This pin joins two links of a track chain. There are 35 in a unit, so 10,500 a year.

From the chain's middle plane: the pin is held in the outer links, whose 22.00 bores run from 46 to 62 on each side. It must neither turn nor creep there. Between them it turns in a hardened bush with a 22.5 bore that reaches 42 to each side. Side guards stand 67 from the middle.

The drive pulls the chain with up to 33 kN; a stone caught in the track can bring 52 kN. The joint swings by some 34 degrees each time it passes a wheel, in grease behind lip seals, with grit outside.

The pin wears in the middle and is gripped at its ends, so a plain cylinder does both jobs. It is faced from 42CrMo4 bar, induction hardened and ground along its whole length in one pass.

At 22.07 it is 0.07 larger than the links' bores, and that press fit holds it over 15.5 mm at each end. In the bush it keeps 0.43 of play for grease. It is 126 long, 1 mm proud of each link and 4 mm short of the guards. Chamfers of 1.5 start it in the bores.

52 kN in double shear gives 68 MPa. Bending governs: spread evenly along the bush, the pull acts 33 mm inside each link's grip. That is about 515 MPa at 33 kN and 815 MPa in the shock, greatest at the surface, where the steel is hardened.

The part in CadQuery (millimetres):

```python
"""Track pin."""

import cadquery as cq

PIN_D = 22
PIN_L = 126
PIN_PRESS = 0.07

press = PIN_PRESS

result = (
    cq.Workplane("XY")
    .circle((PIN_D + press) / 2)
    .extrude(PIN_L / 2, both=True)
    .faces("<Z or >Z")
    .edges()
    .chamfer(1.5)
)
```
